The tank's upper elbow bolts down onto this flange, through which hot oil enters an outdoor radiator. Positions run out from the tank's valve face and right of its centre. The sealing face is level and looks up; the elbow brings the O-ring. Its lens-shaped port, 85 x 50 mm, is 204 out, 130 right, with its long axis 6 degrees left of outward. It bolts with M30 at 78 out, 77 right, in a boss from below with a 53.5 mm pilot, and with M12 at 193 out, 60 right. A second M12, 338 out and 186 right, passes through a loop plate that reaches in under the flange to 282 out. The neck's mouth below is centred 203 out, 110 right. Two sides run straight sideways, 105 mm apart; the others, 116 mm apart, run 26 degrees right of outward. The M30 and second M12 each pull 1.6 kN. Yearly: 1,000.

An oval of S235 plate, 336 x 148 mm, ties the port and the bolting points together. I turn it 26 degrees, parallel to the neck's slanted sides. The neck's upper wall then ends within 1 mm of the flange's long edge, and a torch reaches that seam from above.

The outline, the port and a 54 mm hole for the boss's pilot are laser cut. The top is then milled flat for the O-ring and its rim chamfered by 2 mm. This is done before welding, so no chips fall into the oil space.

The near M12 lies over the neck's bore, where a drilled hole would let oil out. The face stays whole there and takes a weld stud. At least 39 mm of flat face is left round the port.

The plate is 14 mm thick. The far M12 pulls about 92 mm beyond the neck's wall, which gives 1,600 x 92 / (148 x 14² / 6) = 30 MPa.

The part in build123d (millimetres):

```python
"""Inlet flange, from the middle of its underside, which lies 168 out and 110 right; x runs 26 degrees right of outward, z up."""

from build123d import *

FLANGE_T = 14
INLET_HALF = [(168, -38), (168, 38), (92, 74), (-92, 74)]  # half of its corners
INLET_R, INLET_EDGE = 35, 2
LENS_AT, LENS_L, LENS_W, LENS_TURN = (41, -2), 88, 50, 32  # the oil port
STUD_AT = (-95, -10)
WELL_D = 54


def inlet_outline():
    with BuildSketch() as outline:
        Polygon(*INLET_HALF, *[(-x, -y) for x, y in INLET_HALF], align=None)
        fillet(outline.vertices(), INLET_R)
        with BuildSketch(mode=Mode.PRIVATE) as lens:
            with BuildLine():
                for way in (1, -1):
                    ThreePointArc((way * LENS_L / 2, 0), (0, way * LENS_W / 2), (-way * LENS_L / 2, 0))
            make_face()
            fillet(lens.vertices(), 8)
        with Locations(Location(LENS_AT, LENS_TURN)):
            add(lens.sketch, mode=Mode.SUBTRACT)
        with Locations(STUD_AT):
            Circle(WELL_D / 2, mode=Mode.SUBTRACT)
    return outline.sketch


outline = inlet_outline()
with BuildPart() as flange:
    extrude(outline, FLANGE_T)
    chamfer(flange.faces().sort_by(Axis.Z)[-1].outer_wire().edges(), INLET_EDGE)

result = flange.part
```
